Wall between the mechanism and the live rooms of a damp indoor 12 kV cubicle; 800 a year. Millimetres; x from the middle, y from the body front, z from the floor.
Side walls: x ±248, 5.1 holes at y 82, z 1040 to 1540 every 125.
Behind, y 72: gas tank. Shaft 38 at x/z 62.5/1205; M8 threads 40 to each side, 12 above and 48 below; valve, 22, 50 below. Deck: -220/1224, -135/1224.
Front, y 70: mechanism, M8 at -68/1205, 228/1135, 118/1346; turning coupling, 22, at 223.5/1022; rail, M5 at -187.5/1480, 87.5/1480; sill and shelf at x -200, -20, 200, z 950, 1381.
M10 pivot at -200/1325, loaded with 10 kN; backing plate, holes at x -230, -135, z 1260, 1350.
Top, z 1598: M6 for hood at x ±150, y -12, for roof at ±100, 35; 20 grommet at -150, 35.
An arc behind raises 0.15 bar.

The neighbours on both sides meet at one upright sheet. It is 2 mm galvanised steel, laser cut and bent: 800 a year do not pay for a press tool, and zinc stands the condensation.

The sheet runs from the sill's rivets up to z 1598 and there bends forward to y -25, so that hood and roof screw into the same brow. The side flanges turn back to y 90, because the walls' holes lie at y 82.

The arc's 0.15 bar on 496 x 595 gives 4.4 kN. Ten 5 mm side rivets alone would take 440 N each.

On its own hole the pivot would bear with 10,000 / (10 x 2) = 500 MPa. Shared with the backing plate's four rivets, it is 10,000 / ((10 + 4 x 5) x 2) = 167 MPa.

A 42 hole leaves 2 mm round the shaft, and a 25 hole 1.5 mm round the coupling.

The part in FreeCAD (millimetres):

```python
"""Bulkhead."""

import FreeCAD as App
import Part
from FreeCAD import Vector


def grid(us, vs):
    return [(u, v) for u in us for v in vs]


def either(middle, half):
    return middle - half, middle + half


WIDTH = 500
HEIGHT = 1600
SHEET = 2
BEND_R = 2
SETBACK = SHEET + BEND_R
SIDE = WIDTH / 2
INNER = SIDE - SHEET
FLAT = INNER - SETBACK
WALL_TOP = HEIGHT - SHEET
BULKHEAD_Y, BULKHEAD_LIP, BROW_Y = 70, 20, -25
RIVET_HOLE = 5.1
CLINCH_HOLE = {3: 4.2, 4: 5.4, 5: 6.4, 6: 8.7, 8: 10.5, 12: 17}
FASCIA_Z = (1003, 1370)
HOOD_SCREWS = grid((-150, 150), (-12,))
ROOF_END_X = (-100, 100)
ROOF_END_Y = (35, 830)
AXIS = (62.5, 1205)
JOINT = 50
FLANGE_T = 16
DECK_Z = AXIS[1] + JOINT - FLANGE_T
NOSE_BOLTS = grid((-40, 40), (12, -48))
VALVE_AT = (0, -50)
EARTH_AT = (167.5, 1325)
TRIP_AT = (223.5, 1022)
MOUNTS = [(-68, 1205), (228, 1135), (118, 1346)]
TRIP_HOLE = 25
BELL_AT = (-200, EARTH_AT[1])
BELL_PLATE = ((-240, -125), (1250, 1360))
BELL_RIVETS = grid(*((a + 10, b - 10) for a, b in BELL_PLATE))
DIN_AT = (-50, 1480)
DIN_SCREW = 137.5
SUPPLY_ENTRY = (-150, 35)
BULKHEAD_RIVETS = grid((BULKHEAD_Y + 12,), range(1040, 1541, 125))
CROSS_X = (-200, -20, 200)
SILL_CROSS, SHELF_CROSS, DECK_TAB = grid(CROSS_X, (950,)), grid(CROSS_X, (1381,)), grid((-220, -135), (DECK_Z - 15,))


def across(axis, along, u, v):
    """The point at a distance along the axis, where (u, v) is (y, z), (x, z) or (x, y)."""
    return {"x": Vector(along, u, v), "y": Vector(u, along, v), "z": Vector(u, v, along)}[axis]


def holes(axis, start, end, d, places):
    direction = across(axis, 1, 0, 0)
    return [Part.makeCylinder(d / 2, end - start, across(axis, start, u, v), direction) for u, v in places]


def fold(axis, start, end, points, t=SHEET, r=BEND_R):
    """A bent strip, along x or z: one face runs through the points, and the metal lies to its left."""
    normal = across(axis, 1, 0, 0)
    run = across(axis, end - start, 0, 0)
    near = [across(axis, start, u, v) for u, v in points]
    lefts = [normal.cross(b - a).normalize() for a, b in zip(near, near[1:])]
    far = [p + (a + b) * (t / (1 + a.dot(b))) for p, a, b in zip(near, lefts[:1] + lefts, lefts + lefts[-1:])]
    solid = Part.Face(Part.makePolygon(near + far[::-1] + near[:1])).extrude(run)
    for p, q, a, b in zip(near[1:], far[1:], lefts, lefts[1:]):
        outside, inside = (p, q) if a.cross(b).dot(normal) > 0 else (q, p)
        for corner, radius in ((outside, r + t), (inside, r)):
            middle = corner + run * 0.5
            edges = [e for e in solid.Edges if e.CenterOfMass.distanceToPoint(middle) < 0.001]
            solid = solid.makeFillet(radius, edges)
    return solid


def off_axis(places):
    return [(AXIS[0] + u, AXIS[1] + v) for u, v in places]


y = BULKHEAD_Y
brow = fold("x", -FLAT, FLAT, [(BROW_Y, WALL_TOP - SHEET), (y, WALL_TOP - SHEET), (y, SILL_CROSS[0][1] - 10)])
pan = fold("z", FASCIA_Z[0] + 5, WALL_TOP - 10, [(-INNER, y + BULKHEAD_LIP), (-INNER, y), (INNER, y), (INNER, y + BULKHEAD_LIP)])
wall = brow.fuse(pan).removeSplitter()

cuts = holes("x", -SIDE, SIDE, RIVET_HOLE, BULKHEAD_RIVETS)
cuts += holes("z", WALL_TOP - SHEET, WALL_TOP, CLINCH_HOLE[6], HOOD_SCREWS + grid(ROOF_END_X, ROOF_END_Y[:1]))
cuts += holes("z", WALL_TOP - SHEET, WALL_TOP, 20, [SUPPLY_ENTRY])
for d, places in ((RIVET_HOLE, SILL_CROSS + SHELF_CROSS + DECK_TAB + BELL_RIVETS), (42, [AXIS]), (9, off_axis(NOSE_BOLTS)), (26, off_axis([VALVE_AT])),
                  (CLINCH_HOLE[8], MOUNTS), (10.5, [BELL_AT]), (TRIP_HOLE, [TRIP_AT]), (CLINCH_HOLE[5], grid(either(DIN_AT[0], DIN_SCREW), DIN_AT[1:]))):
    cuts += holes("y", y, y + SHEET, d, places)

result = wall.cut(cuts).removeSplitter()
Part.show(result)
```
